- The arm of a stay that holds a cabinet door open and stops its swing.
- Datum: axis of the door's pivot pin, 9.7 in diameter. A washer and a clip leave 3.6 of room along the pin.
- At 480 from it, an M6 screw with a 12 mm head clamps the arm onto a slider. A light spring of 18 outside diameter presses on its underside there.
- At the stop, the arm is pulled with up to 325 N. The end of a slot catches the slider, 6.3 below the arm's underside. When the door is closed it pushes the slider along against about 30 N of friction.
- It moves level, indoors, and rubs on the pin.
- One per cabinet, 1,000 a year.

A flat strip does this job, because both joints turn about upright axes and the arm never has to leave its plane. It is laser cut from 3 mm DC01 and zinc plated; paint would wear off at the pin.

Pull is the harder load, though not at the pin. Beside the 10 mm pin hole, 10 × 3 = 30 mm² remain, so 325 N gives 11 MPa. At the other end the slider is caught 6.3 + 1.5 = 7.8 mm below the arm's middle plane, so the pull also bends the arm there, with 325 × 7.8 = 2,535 N·mm. Even if the section through the screw hole takes all of it, 13.4 × 3² / 6 = 20.1 mm³ gives 126 MPa, or 134 with the pull itself. DC01 yields at 140 MPa or more, so the arm holds, but it must not be made thinner.

Pushing matters too, since a long thin strip can bow. At 20 × 3 and 480 between centres it buckles at about 400 N, far above the 30 N of friction.

The 20 mm width also covers the spring and the screw's head. Both ends are rounded about their holes, so nothing sticks out as the arm swings. The slider's end has a 6.6 clearance hole.

The model, in build123d:

```python
"""Stay link. The pin on the door is the z axis; the slider is screwed under the other end."""

from build123d import *

PLATE = 3
PIN_BORE = 10
STAY_LENGTH, STAY_WIDTH = 480, 20
CLEARANCE = {6: 6.6, 8: 9, 10: 11, 12: 13}  # ISO 273
SCREW = 6

with BuildPart() as link:
    with BuildSketch():
        with Locations((STAY_LENGTH / 2, 0)):
            SlotCenterToCenter(STAY_LENGTH, STAY_WIDTH)
        Circle(PIN_BORE / 2, mode=Mode.SUBTRACT)
        with Locations((STAY_LENGTH, 0)):
            Circle(CLEARANCE[SCREW] / 2, mode=Mode.SUBTRACT)
    extrude(amount=PLATE)

result = link.part
```
